An underwater slurry pump has a vertical shaft. Between its seal housing below and its motor column above comes a housing for the upper bearing, 128 mm high. Sixty a year.

Heights are from its lower face. A sleeve of 51.95 outside stands 9.8 up from the seal housing and centres the joint. Four M8 studs on a 108 circle, on the diagonals, stand up from below, and their 13 mm nuts go on from the side. The shaft is 31 thick. The bearing, 25 × 52 × 15, has its lower face at 107. The column enters the top by 4 mm with a 51.9 spigot and is held by four M6 screws on a 70 circle, on the axes.

Motor torque peaks at 72 N m. Depth is 10 m, and flange sealant closes the joints at both ends.

Alignment of bearing, sleeve and spigot is the point, so the piece is turned from 130 bar in S235, with its bores on one axis, and painted outside.

The lower bore is 52, 10 deep, for the sleeve. The upper one is bored 0.015 under 52 to grip the bearing, and it centres the column's spigot too. Its shoulder lies 1 mm below the bearing, so the shaft alone sets the bearing's height. The 45 bore between clears the shaft.

Outside, a waist of 86 leaves a 14 mm flange at each end. It gives the stud nuts room to come in from the side. The flanges are milled to 102 square, which keeps full width at the corners, where the lower one takes the studs. Fillets of 2.5 ease the step.

The M6 threads are 14 deep. At peak torque each screw sees 72 / (4 × 0.035) = 514 N sideways, which clamping carries.

CAD program (CadQuery, mm):

```python
"""Bearing housing; its lower face, from which the brief counts heights, lies at z = 197."""

import math
import cadquery as cq

PUMP_BODY_D = 84
YELLOW_LOW = 197
YELLOW_TOP = 325
YELLOW_FLANGE = 14
YELLOW_SQUARE = 102
YELLOW_CORNERS = 130
STUD_PCD = 108
PUMP_BEARINGS = (131, 304)
REGISTER = 10
COLUMN_PCD = 70
COARSE = {3: 0.5, 4: 0.7, 5: 0.8, 6: 1, 8: 1.25, 10: 1.5, 12: 1.75, 16: 2}
TAP_DRILL = {3: 2.5, 4: 3.3, 5: 4.2, 6: 5, 8: 6.8, 10: 8.5, 12: 10.2, 16: 14}
CLEAR = {3: 3.2, 4: 4.5, 5: 5.5, 6: 6.6, 8: 9, 10: 11, 12: 13.5, 16: 17.5}
DRILL_POINT = 140
TIGHT = 0.015
EDGE = 0.6  # lead-in chamfer of turned ends and mouths

CORNER_R = YELLOW_CORNERS / 2
WAIST_R = (PUMP_BODY_D + 2) / 2
WAIST_LOW = YELLOW_LOW + YELLOW_FLANGE
WAIST_TOP = YELLOW_TOP - YELLOW_FLANGE
BLEND = 2.5
REGISTER_R = 52 / 2
REGISTER_TOP = YELLOW_LOW + REGISTER
BORE_R = 45 / 2
SEAT_R = (52 - TIGHT) / 2
SEAT_LOW = PUMP_BEARINGS[1] - 1


def point_length(d, angle=DRILL_POINT):
    return d / 2 / math.tan(math.radians(angle / 2))


def tapped(d, depth):
    """A blind thread down from the origin; the drill goes three pitches further."""
    drill = TAP_DRILL[d]
    bottom = -depth - 3 * COARSE[d]
    return (
        cq.Workplane("XZ")
        .polyline([
            (0, 0),
            (d / 2, 0),
            (d / 2, -depth),
            (drill / 2, -depth),
            (drill / 2, bottom),
            (0, bottom - point_length(drill)),
        ])
        .close()
        .revolve(360, (0, 0), (0, 1))
    )


# radius and height around the turned section
housing = (
    cq.Workplane("XZ")
    .polyline([
        (CORNER_R - EDGE, YELLOW_LOW),
        (CORNER_R, YELLOW_LOW + EDGE),
        (CORNER_R, WAIST_LOW),
        (WAIST_R, WAIST_LOW),
        (WAIST_R, WAIST_TOP),
        (CORNER_R, WAIST_TOP),
        (CORNER_R, YELLOW_TOP - EDGE),
        (CORNER_R - EDGE, YELLOW_TOP),
        (SEAT_R + EDGE, YELLOW_TOP),
        (SEAT_R, YELLOW_TOP - EDGE),
        (SEAT_R, SEAT_LOW),
        (BORE_R + EDGE, SEAT_LOW),
        (BORE_R, SEAT_LOW - EDGE),
        (BORE_R, REGISTER_TOP + EDGE),
        (BORE_R + EDGE, REGISTER_TOP),
        (REGISTER_R, REGISTER_TOP),
        (REGISTER_R, YELLOW_LOW + EDGE),
        (REGISTER_R + EDGE, YELLOW_LOW),
    ])
    .close()
    .revolve(360, (0, 0), (0, 1))
)

# from the waist into its flanges
housing = (
    housing.edges("%CIRCLE")
    .filter(lambda edge: abs(edge.radius() - WAIST_R) < 1e-3)
    .fillet(BLEND)
)

low_plane = cq.Workplane("XY", origin=(0, 0, YELLOW_LOW))
housing = housing.intersect(
    low_plane.rect(YELLOW_SQUARE, YELLOW_SQUARE).extrude(YELLOW_TOP - YELLOW_LOW)
)
housing = housing.cut(
    low_plane.polarArray(STUD_PCD / 2, 45, 360, 4).circle(CLEAR[8] / 2).extrude(YELLOW_FLANGE)
)

column_hole = tapped(6, 14).translate((COLUMN_PCD / 2, 0, YELLOW_TOP))
for k in range(4):
    housing = housing.cut(column_hole.rotate((0, 0, 0), (0, 0, 1), 90 * k))

result = housing
```
